Inside an electronics box, a 60 mm fan must be held off a sheet-metal wall, and the air must pass from the wall's grille to the fan without leaking sideways. Design the piece that goes between.

Datum is the fan's axis on the wall's inner face. Four round posts, 7.1 mm across, stand on a 50 mm square and project 6.5 mm. They are tapped M4. The fan's screws run through its corners and reach 4.2 mm past its front face; they must clamp the fan firmly without it resting on the posts. The grille's openings lie within a 28 mm radius. The fan's bore is 57 mm and it weighs about 41 g. The box floor is 34 mm below the axis. Air is at room temperature, up to 40 °C, plus a few kelvin. 200 are needed each year.

The thickness is the first thing to settle. The posts project 6.5 mm, so a 7 mm spacer leaves the fan 0.5 mm clear of them and takes all the clamping. The screws still get 4.2 − 0.5 = 3.7 mm of thread; each extra millimetre would come off that.

The bore is 57 mm, the same as the fan's, and clears the grille's 28 mm radius. Holes of 7.6 mm slip over the posts with 0.25 mm of play all round, so the posts also locate the piece.

Outside it is 62 mm square with 4 mm corners. At the fan's own 60 mm, only 1.2 mm would remain beside each post hole; at 62 mm it is 2.2 mm. The lower edge is 31 mm from the axis, inside the 34 mm to the floor.

At 200 a year I print it in PA12 powder, which needs no tool. All holes run through, so loose powder falls out.

The model, in CadQuery:

```python
"""Fan spacer."""

import cadquery as cq

FAN_PITCH = 50
FAN_BORE = 57
FAN_HOLES = [(i * FAN_PITCH / 2, j * FAN_PITCH / 2) for i in (-1, 1) for j in (-1, 1)]
POST_D = 7.1
SPACER_S, SPACER_T, SPACER_PLAY = 62, 7, 0.25  # the duct from wall to fan, round the standoffs
GUARD_R = 4

spacer = (
    cq.Workplane("XY")
    .box(SPACER_S, SPACER_S, SPACER_T, centered=(True, True, False))
    .edges("|Z")
    .fillet(GUARD_R)
    .faces(">Z")
    .workplane(origin=(0, 0, SPACER_T))
    .hole(FAN_BORE)
    .faces(">Z")
    .workplane(origin=(0, 0, SPACER_T))
    .pushPoints(FAN_HOLES)
    .hole(POST_D + 2 * SPACER_PLAY)
)

result = spacer
```
